A cap is wanted to close one end of a mast's knee joint and hide the nut inside. Depths are from the barrel's end face, on its axis, mm.

- Barrel end: 39.5 across, open to about 33.
- Inside: the bolt's end stands 1.1 deep; a washer 24 across lies on a web whose faces are 12.1 and 16.5 deep.
- The web has two slots opposite each other, from radius 12 to 15.18 and 4.7 wide, tapering to 15.09 and 4.55 at the web's back. Behind it the room is 32 across.
- The joint's other half moves from 19.5 deep on.
- No screws may show. A fitter must be able to pry the cap off to reach the nut.
- It carries no load but knocks. 2,000 a year.

The cap is a plain ABS disc, 39.5 across to match the barrel and 2 thick, with its rim sloped down to 0.7 so that nothing catches. Its back is flat, so the bolt's end stays 1.1 clear.

Two snap hooks hold it, moulded on. They run down through the slots at radius 15 and catch behind the web, 16.45 deep. Their inner faces stay outside the 24 mm washer, and their tips end at 18.95, half a millimetre short of the moving half.

Each barb stands out 0.7 and must bend in by about 0.6 to pass the narrow end of its slot. On an arm 1.9 thick and 16 long that strains the plastic by some 0.7 %, safe for ABS. The barb's holding face is a slight ramp, so a pried cap lets go instead of breaking.

The mould parts at the disc's back, and two slides form the barbs.

The part in CadQuery (millimetres):

```python
"""Plain knee cap."""

import math
import cadquery as cq

SIDES = (-1, 1)
LEAST_DRAFT = 0.6


def tan(degrees):
    return math.tan(math.radians(degrees))


KNEE_R, KNEE_HALF = 20, 24.5
HOOK_BARB, HOOK_RAMP, HOOK_LEAD = 0.7, 0.3, 2.5
KNEE_WEB = (8, 12.4)
KNEE_HOOK_R = 15
KNEE_HOOK_REACH = KNEE_HALF - KNEE_WEB[0] - 0.05
KNEE_HOOK_W, KNEE_HOOK_T = 4.4, 1.9
KNEE_CAP_R, KNEE_CAP_T = KNEE_R - 0.25, 2


def hook(reach, width, thick):
    """A snap hook that hangs from z = 0; its barb points to +x and catches at z = -reach, on a ramp that lets go when pried."""
    tip, lean = -reach - HOOK_LEAD, reach * tan(LEAST_DRAFT)
    arm = (
        cq.Workplane("XZ")
        .polyline([(0, 0.5), (0, -reach), (HOOK_BARB, -reach - HOOK_RAMP), (HOOK_BARB, -reach - HOOK_RAMP - 0.3), (-0.4, tip),
                   (-thick, tip), (-thick - 1.5 * lean, 0.5)])
        .close()
        .extrude(width, both=True)
    )
    height = 2 - tip
    less = 2 * height * tan(LEAST_DRAFT)
    drafted = (
        cq.Workplane("XY", origin=(0, 0, 1))
        .rect(10, width)
        .workplane(offset=-height)
        .rect(10 - less, width - less)
        .loft(ruled=True)
    )
    return arm.intersect(drafted)


cap = (
    cq.Workplane("XZ")
    .polyline([(0, 0), (KNEE_CAP_R, 0), (KNEE_CAP_R, 0.7), (KNEE_R - 2, KNEE_CAP_T), (0, KNEE_CAP_T)])
    .close()
    .revolve(360, (0, 0), (0, 1))
)

knee_hook = hook(KNEE_HOOK_REACH, KNEE_HOOK_W, KNEE_HOOK_T).translate((KNEE_HOOK_R, 0, 0))
for side in SIDES:
    cap = cap.union(knee_hook.rotate((0, 0, 0), (0, 0, 1), 90 - 90 * side))

result = cap
```
